A hinged cover over the electronics of a beach robot. From the middle of the hinge line, at deck level:

- Body edge below: 600 mm to each side, out to 420 mm forward. It then runs in to a nose 500 mm forward and 300 mm to each side, dropping 66 mm on the way. The cover ends 140 mm below the deck at the sides.
- Two hinges, 80 mm long, 275 mm to each side. Their posts stand just behind the cover's rear edge.
- Camera, 6.6 kg: 180 mm forward, four M6 on a 132 mm square, cable through its middle. Two buffers below take its weight when shut.
- LED sign facing forward, under a 3 mm acrylic pane: 131 × 536 mm, visible field 95 × 500, six M3 threads that may stray by 0.6 mm over its length.
- Three antennas with M12 studs.
- One toggle latch on each side, 88 mm forward.
- Two gas springs lift it and hold it open. Their brackets are welded on under the deck, 100 mm forward and 515 mm to each side.
- Rain must run off. One person opens it by 35°. 30 a year.

A moulded cover would suit the shape, but 30 a year won't pay for the mould. This one is folded from 2 mm 5052 aluminium in flat facets, with the open seams welded and ground.

A level deck, 1,090 mm wide, carries camera and antennas; a little rain will stand on it. Ahead of it a single flat face falls at 39° to the nose: it drains, and tilts the sign up towards people standing nearby. The sign shows through a 95 × 500 mm opening. Its six holes are 4 mm for M3 screws, which takes up the stray threads.

The sides slope out to the body's width and end in a 17 mm upright lip that follows the body's edge and stiffens it. Along the hinge line a 40 mm flange is bent down, because the hinges are 550 mm apart and the sheet would sag between them. It leans 7 mm forward to clear the hinge posts. Bends have a 6 mm inside radius. Holes for hinges, catch plates and the camera's cable are cut in the blank.

The part in FreeCAD (millimetres):

```python
"""Front cover. X points forward, Y to the left, Z up, from the robot's origin: the middle of the hinge line at deck level is at (100, 0, 770).
The robot's rear lid, the other of its two covers, meets this one at the hinge line."""

import math
import FreeCAD as App
import Part
from FreeCAD import Vector

SIDES = (-1, 1)
COVER_T = 2  # aluminium panels, covers and boxes
COVER_R = 6
CREASE_R = 16
LUG_T = 10
CORNER_X = 520
NOSE_X = 600
BODY_Y, NOSE_Y = 600, 300
SEAM_Z = 628
LIP_Z = 647
DECK_Z = 770
DECK_X = 370
DECK_Y = 545
SPLIT_X, SPLIT_GAP = 100, 3  # between rear lid and front cover
FRONT_SLOPE = math.atan2(DECK_Z - LIP_Z, CORNER_X - DECK_X)
NOSE_DROP = (NOSE_X - CORNER_X) * math.tan(FRONT_SLOPE)
EDGE_Z = SEAM_Z + 2  # lower edge of both covers
HINGE_FLANGE, HINGE_LEAN = 40, 7  # stiffens both covers along the hinge line, and leans away from the hinge posts
LATCH_X = (-598, -90, 188)  # two on the lid, one on the front cover
KEEPER_RIVETS = (-6, 6)
KEEPER_Z = 11
WINDOW_L = 500
WINDOW_W = 95
WINDOW_AT = 146
WINDOW_EDGE = 9
WINDOW_HOLE = 4  # for M3 in cover and pane: the sign's tapped holes stray by 0.6 over its length
HINGE_Y = 275
HINGE_HOLE_X, HINGE_HOLE_Y, HINGE_RIVET_D = 20, (-30, 0, 30), 4
FIN_AT, PUCK_AT, RECEIVER_AT, STUD_HOLE = (285, -228), (335, -147), (260, -322), 12.5
CAMERA_X = 280
CAMERA_BOLTS = 132
CLEAR = {3: 3.4, 4: 4.5, 5: 5.5, 6: 6.6, 8: 9, 10: 11, 12: 13.5, 16: 17}
RIVET_HOLE = 3.4


def corners(a, b):
    return [(i * a / 2, j * b / 2) for i in SIDES for j in SIDES]


def drill(part, d, places, way=Vector(0, 0, 1), depth=LUG_T):
    """The part with holes along way, reaching depth to both sides of each place."""
    return part.cut([Part.makeCylinder(d / 2, 2 * depth, place - way * depth, way) for place in places])


def folded(t, *facets, r=None):
    """Sheet of thickness t behind flat facets given by their corners, bent to an inside radius of r or t; a slight crease is rounder.
    Each facet is bent from the first earlier one that it shares an edge with; other shared edges are seams."""
    # Seams and corner reliefs are welded shut and ground; they are drawn as cut
    facets = [[Vector(p) for p in facet] for facet in facets]
    radius = lambda angle: CREASE_R if angle < 10 else r or t
    edges = lambda facet: list(zip(facet, facet[1:] + facet[:1]))
    find = lambda facet, a, b: next((k for k, (p, q) in enumerate(edges(facet)) if (p - a).Length + (q - b).Length < 0.001), None)
    parent = {}
    for i in range(1, len(facets)):
        parent[i] = next(j for j in range(i) for a, b in edges(facets[i]) if (find(facets[j], a, b), find(facets[j], b, a)) != (None, None))
        if any(find(facets[parent[i]], a, b) is not None for a, b in edges(facets[i])):
            facets[i].reverse()
    normals = [sum((a.cross(b) for a, b in edges(facet)), Vector()).normalize() for facet in facets]
    flats, meets = [], {}
    for i, facet in enumerate(facets):
        lines = []
        for k, (a, b) in enumerate(edges(facet)):
            way, setback = (b - a).normalize(), 0
            for j in (j for j, other in enumerate(facets) if find(other, b, a) is not None):
                angle, convex = math.degrees(normals[i].getAngle(normals[j])), normals[i].cross(normals[j]).dot(way) > 0
                bend = j == parent.get(i) or i == parent.get(j)
                setback = (convex * t + bend * radius(angle)) * math.tan(math.radians(angle / 2)) + (0 if bend else 0.15)
                meets[i, k] = (j, find(facets[j], b, a), angle, convex)
            lines.append((a + normals[i].cross(way) * setback, way))
        flats.append([p + u * ((q - p).cross(v).dot(normals[i]) / u.cross(v).dot(normals[i])) for (p, u), (q, v) in zip(lines[-1:] + lines, lines)])
    solids = [Part.Face(Part.makePolygon(flat + flat[:1])).extrude(normal * -t) for flat, normal in zip(flats, normals)]
    for (i, k), (j, m, angle, convex) in meets.items():
        if parent.get(j) == i:
            (a, b), (c, d), n = edges(flats[i])[k], edges(flats[j])[m], normals[i]
            way = (b - a).normalize()
            relief = [t * ((i, (k + s) % len(flats[i])) in meets or (j, (m - s) % len(flats[j])) in meets) for s in SIDES]
            a, b = a + way * (max(0, (d - a).dot(way)) + relief[0]), b + way * (min(0, (c - b).dot(way)) - relief[1])
            centre, axis = (a - n * (t + radius(angle)), way) if convex else (a + n * radius(angle), way * -1)
            section = Part.Face(Part.makePolygon([a, b, b - n * t, a - n * t, a]))
            solids.append(section.revolve(centre, axis, angle))
    return solids[0].multiFuse(solids[1:], 0.0001).removeSplitter()


def flange(a, b, way, mitre=(0, 0)):
    """The facet that stands on the edge from a to b and reaches by way; mitre shortens its free edge."""
    a, b = Vector(a), Vector(b)
    along = (b - a).normalize()
    return [a, b, b + Vector(way) - along * mitre[1], a + Vector(way) + along * mitre[0]]


WINDOW = App.Placement(Vector(DECK_X, 0, DECK_Z), App.Rotation(Vector(0, 1, 0), math.degrees(FRONT_SLOPE))) * App.Placement(Vector(WINDOW_AT, 0, 0), App.Rotation())
WINDOW_SCREWS = [Vector(s * (WINDOW_W / 2 + WINDOW_EDGE), k * (WINDOW_L / 2 + WINDOW_EDGE), 0) for s in SIDES for k in (-1, 0, 1)]
HINGES = [Vector(SPLIT_X, side * HINGE_Y, DECK_Z) for side in SIDES]
CAMERA_HOLES = corners(CAMERA_BOLTS, CAMERA_BOLTS)


def keeper_rivets(side, xs):
    return [Vector(x + dx, side * BODY_Y, SEAM_Z + KEEPER_Z) for x in xs for dx in KEEPER_RIVETS]


def hinge_holes(leaf):
    return [hinge + Vector(leaf * HINGE_HOLE_X, y, 0) for hinge in HINGES for y in HINGE_HOLE_Y]


def make_front_cover():
    back = SPLIT_X + SPLIT_GAP / 2
    deck, shoulder, corner, nose, end = ({side: (x, side * y, z) for side in SIDES} for x, y, z in (
        (back, DECK_Y, DECK_Z), (DECK_X, DECK_Y, DECK_Z), (CORNER_X, BODY_Y, LIP_Z), (NOSE_X, NOSE_Y, LIP_Z - NOSE_DROP), (back, BODY_Y, LIP_Z)))
    rim = [end[-1], corner[-1], nose[-1], nose[1], corner[1], end[1]]
    cover = folded(COVER_T, [deck[-1], shoulder[-1], shoulder[1], deck[1]], [shoulder[-1], *rim[1:5], shoulder[1]],
                   *[[deck[s], shoulder[s], corner[s], end[s]] for s in SIDES],
                   *[flange(a, b, (0, 0, EDGE_Z - LIP_Z)) for a, b in zip(rim, rim[1:])], flange(deck[-1], deck[1], (HINGE_LEAN, 0, -HINGE_FLANGE), (8, 8)), r=COVER_R)
    window = Part.makeBox(WINDOW_W, WINDOW_L, 4 * COVER_T, Vector(-WINDOW_W / 2, -WINDOW_L / 2, -2 * COVER_T))
    cover = cover.cut(window.transformed(WINDOW.toMatrix()))
    cover = drill(cover, WINDOW_HOLE, [WINDOW.multVec(p) for p in WINDOW_SCREWS], WINDOW.Rotation.multVec(Vector(0, 0, 1)))
    cover = drill(cover, CLEAR[6], [Vector(CAMERA_X + x, y, DECK_Z) for x, y in CAMERA_HOLES])
    cover = drill(cover, 25, [Vector(CAMERA_X, 0, DECK_Z)])
    cover = drill(cover, STUD_HOLE, [Vector(*at, DECK_Z) for at in (FIN_AT, PUCK_AT, RECEIVER_AT)])
    cover = drill(cover, HINGE_RIVET_D + 0.2, hinge_holes(1))
    cover = drill(cover, RIVET_HOLE, [p for side in SIDES for p in keeper_rivets(side, LATCH_X[2:])], Vector(0, 1, 0))
    return cover


result = make_front_cover()
Part.show(result)
```
